- Job: the base of a box that holds two 5 l pressure vessels on the deck of a movable lifting machine.
- Datum: centre of the underside, x along the vessels.
- Each vessel weighs about 3.5 kg and is 136 mm across. They lie side by side with their axes at y = ±70 mm. Their feet reach x = ±208 mm.
- Each vessel is held by four M6 screws at x = ±200 mm, 40 mm either side of its axis. The screws go on through the tray and the deck plate into the steel slab below.
- A drain cock with an M12 neck passes through the end wall at +x, at y = -70 mm, 17 mm above the deck.
- A cover, made to suit, slips over from above and is held by two M4 screws at each end.
- Free deck area: 500 x 320 mm.
- Indoor workshop, some condensate. 30 a year.

The vessels' screws clamp the tray to the deck, so it carries little itself. 1.9 mm DC01 is enough, laser-cut flat, folded on the brake and powder coated. No tooling is needed for 30 a year.

The tray is 438 x 286 mm outside. That leaves 9 mm between the vessels' feet and the end walls, so the feet lie on flat sheet, clear of the bends. Across the tray the two vessels take 276 mm of the 282 mm inside.

The walls are 56 mm high. They hold the drain cock in a 12.3 mm hole and leave room above it for the cover's screws. Those go into M4 rivet nuts in 6 mm holes, 12 mm below the rim and 123 mm either side of centre. The eight vessel holes are 6.6 mm. The end walls run across the corners, with 0.5 mm gaps to the side walls, so no corner needs welding.

The part in CadQuery (millimetres):

```python
"""Tank tray."""

import cadquery as cq

CASE_T = 1.9
CLEARANCE = {3: 3.4, 4: 4.5, 5: 5.5, 6: 6.6, 8: 9, 10: 11, 12: 13.5, 16: 17.5, 20: 22}  # ISO 273 medium
TANK_W, TANK_H, TANK_DEEP = 438, 286, 56
VESSEL_Y = 70
VESSEL_BOLTS = (400, 80)
COCK_Z = 17
CORNER_GAP = 0.5
RIVET_NUT_D, RIVET_NUT_EDGE = 6, 12  # M4
DRAIN_D = 12.3


def fold_tray(w, h, deep, t):
    """A tray with its base on z = 0 and four sides folded up at a radius of one thickness; the sides on x cover the corners."""
    tray = cq.Workplane("XY")
    for plane, wide, long in (("XZ", w, h), ("YZ", h, w)):
        channel = (
            cq.Workplane(plane)
            .moveTo(-wide / 2, deep)
            .vLineTo(2 * t)
            .tangentArcPoint((2 * t, -2 * t))
            .hLineTo(wide / 2 - 2 * t)
            .tangentArcPoint((2 * t, 2 * t))
            .vLineTo(deep)
            .hLine(-t)
            .vLineTo(2 * t)
            .tangentArcPoint((-t, -t))
            .hLineTo(-wide / 2 + 2 * t)
            .tangentArcPoint((-t, t))
            .vLineTo(deep)
            .close()
            .extrude(long / 2 - 2 * t, both=True)
        )
        tray = tray.union(channel) if tray.solids().size() else channel
    low = (True, True, False)
    sides = cq.Workplane("XY", origin=(0, 0, 2 * t))
    x_sides = sides.pushPoints([((w - t) / 2, 0), ((t - w) / 2, 0)]).box(t, h, deep - 2 * t, centered=low)
    y_sides = sides.pushPoints([(0, (h - t) / 2), (0, (t - h) / 2)]).box(
        w - 2 * (t + CORNER_GAP), t, deep - 2 * t, centered=low
    )
    return tray.union(x_sides).union(y_sides)


# The screws at both ends of the case: holes for rivet nuts
rivet_nuts = (
    cq.Workplane("YZ")
    .pushPoints([(y, TANK_DEEP - RIVET_NUT_EDGE) for y in (-(TANK_H - 40) / 2, (TANK_H - 40) / 2)])
    .circle(RIVET_NUT_D / 2)
    .extrude(TANK_W, both=True)
)

TANK_SCREWS = [
    (i * VESSEL_BOLTS[0] / 2, j * VESSEL_Y + k * VESSEL_BOLTS[1] / 2)
    for j in (-1, 1)
    for k in (-1, 1)
    for i in (-1, 1)
]
tank_screws = cq.Workplane("XY").pushPoints(TANK_SCREWS).circle(CLEARANCE[6] / 2).extrude(CASE_T)

drain_way = (
    cq.Workplane("YZ", origin=(TANK_W / 2, 0, 0))
    .center(-VESSEL_Y, COCK_Z)
    .circle(DRAIN_D / 2)
    .extrude(-CASE_T)
)

result = (
    fold_tray(TANK_W, TANK_H, TANK_DEEP, CASE_T)
    .cut(rivet_nuts)
    .cut(tank_screws)
    .cut(drain_way)
)
```
